One of three jaws, 120° apart, in the hand-tightened scroll chuck of a welding positioner. The jaws differ only in where their teeth begin. Heights run from the floor of the scroll's groove, radii from the spindle axis.

- Scroll: ridges 4.6 high and 6.35 wide at 12.7 mm pitch, its turns 73 to 143 mm in radius. With this jaw 1 mm off closed, a groove is centred at radius 85.4.
- Guideway: slot 20.2 wide, with ribs at heights 13.8 to 21.6 that leave 12.4 between them. Its top is at 30.7.
- Levers pass 2.3 below the groove floor.
- Grips pipe of 20 to 180 mm outside and bores of 100 to 250 mm, within 100 mm of travel.
- Force at the grip: 3.3 kN.
- Spatter, dust and knocks. 300 of this jaw a year.

The jaw must slide, mesh with a spiral at every radius and grip both ways. I mill it from ductile iron bar, which stands knocks and slides well on a cast guideway. At this volume programs are cheaper than patterns.

The body is 20 wide and 107 long from the axis. Its nose bevels at 60° each side so that three jaws close together, leaving a flat about 7 mm wide at 2 mm radius. A high step ends at 41 mm radius: its nose grips pipe, its rounded back grips bores from 82 mm. At the step's foot, 3,300 x 20 / (20 x 39² / 6) = 13 MPa.

Side grooves 8 high leave a 12 mm neck between the ribs, with 0.1 mm play above and below.

There are seven teeth, 6 wide, the first centred at 20.9 mm. Their outer flanks are rounder than the scroll's first turn and their inner flanks flatter than its last, so they never jam. Tips clear the groove by 0.3 mm. Two M6 threads are tapped in the low step.

The three jaws look alike, and in another jaw's guideway this one would stand 12.7 / 3 = 4.2 mm out of step with the others. So a figure 1, 5 mm high and 0.3 deep, is stamped on the side of the high step, where its raised edges stay clear of the guideway. I ask the chuck body's designer for the same figure beside this jaw's guideway, with 2 and 3 following anticlockwise as seen from the front.

The model, in CadQuery:

```python
"""First jaw, drawn closed: z is the spindle axis, x runs out along the jaw, and the floor of the scroll's groove lies at z = 153.3."""

import math
import cadquery as cq

PITCH = {2.5: 0.45, 3: 0.5, 4: 0.7, 5: 0.8, 6: 1, 8: 1.25, 10: 1.5, 12: 1.25}
CHUCK_D = 300
CHUCK_HUB = 140
SCROLL_PITCH = 12.7
SPIRAL_R = 77
JAW_W, JAW_NOSE, JAW_STEP, JAW_END, JAW_LOW, JAW_HIGH, JAW_HOLES = 20, 2, 41, 107, 193, 213, (54, 77)
JAW_NECK = 12
JAW_GROOVE = (167, 175)
JAW_BASE = 158.2
JAW_TEETH = 153.6
JAW_TOOTH = 6
LEVER_ANGLE = 32
JAW_OPEN = 1


def drilled_depth(d, depth):
    return depth + 2.5 * PITCH[d]


def tapped_hole(d, depth):
    """Blind thread from the XY plane downward, with the tap drill's run-out and point."""
    core, floor = (d - PITCH[d]) / 2, -drilled_depth(d, depth)
    return (
        cq.Workplane("XZ")
        .polyline([(0, 0), (d / 2, 0), (d / 2, -depth), (core, -depth), (core, floor), (0, floor - 0.364 * core)])
        .close()
        .revolve(360, (0, 0, 0), (0, 1, 0))
    )


def jaw_outline(z, end=JAW_END):
    """Plan of a jaw whose nose bevels meet on the spindle axis, out to a convex end."""
    side, slope = JAW_W / 2, math.tan(math.radians(60))
    corner = math.sqrt(end**2 - side**2)
    return (
        cq.Workplane("XY", origin=(0, 0, z))
        .moveTo(JAW_NOSE, -JAW_NOSE * slope)
        .lineTo(side / slope, -side)
        .lineTo(corner, -side)
        .threePointArc((end, 0), (corner, side))
        .lineTo(side / slope, side)
        .lineTo(JAW_NOSE, JAW_NOSE * slope)
        .close()
    )


def jaw_teeth(number):
    """Teeth that fit the scroll at any radius: rounder than its first turn outside, flatter than its last inside."""
    groove = SPIRAL_R + SCROLL_PITCH * ((120 * number - LEVER_ANGLE + 90) / 360 + 0.5) - JAW_OPEN
    first, lead, tight, wide = 13 + (groove - 13) % SCROLL_PITCH, SCROLL_PITCH / (2 * math.pi), CHUCK_HUB / 2, CHUCK_D / 2
    height = JAW_BASE - JAW_TEETH
    plane = cq.Workplane("XY", origin=(0, 0, JAW_TEETH))
    blank = jaw_outline(JAW_TEETH).extrude(height)
    teeth = cq.Workplane("XY")
    for k in range(int((JAW_END - JAW_TOOTH / 2 - 1 - first) / SCROLL_PITCH) + 1):
        r = first + k * SCROLL_PITCH
        outside = plane.moveTo(r + JAW_TOOTH / 2 - tight, lead).circle(tight).extrude(height)
        inside = plane.moveTo(r - JAW_TOOTH / 2 - wide, lead).circle(wide).extrude(height)
        teeth = teeth.add(blank.intersect(outside).cut(inside))
    return teeth


JAW_TAP = 10
JAW_MARK, JAW_MARK_T = [(-0.35, -2.5), (0.35, -2.5), (0.35, 2.5), (-0.35, 2.5), (-1.5, 1.35), (-1.5, 0.45), (-0.35, 1.6)], 0.3  # stamped figure 1, which keeps the jaw to its own guideway
number = 0

body = jaw_outline(JAW_BASE).extrude(JAW_LOW - JAW_BASE)
body = body.union(jaw_outline(JAW_LOW, JAW_STEP).extrude(JAW_HIGH - JAW_LOW))
body = body.union(jaw_teeth(number))

grooves = (
    cq.Workplane("XY", origin=(0, 0, JAW_GROOVE[0]))
    .pushPoints([(0, way * (JAW_NECK + JAW_W) / 2) for way in (1, -1)])
    .rect(3 * JAW_END, JAW_W)
    .extrude(JAW_GROOVE[1] - JAW_GROOVE[0])
)
body = body.cut(grooves)

for x in JAW_HOLES:
    body = body.cut(tapped_hole(6, JAW_TAP).translate((x, 0, JAW_LOW)))

mark = (
    cq.Workplane("XZ", origin=(JAW_STEP / 2, -JAW_W / 2, (JAW_LOW + JAW_HIGH) / 2))
    .polyline(JAW_MARK)
    .close()
    .extrude(-JAW_MARK_T)
)
result = body.cut(mark)
```
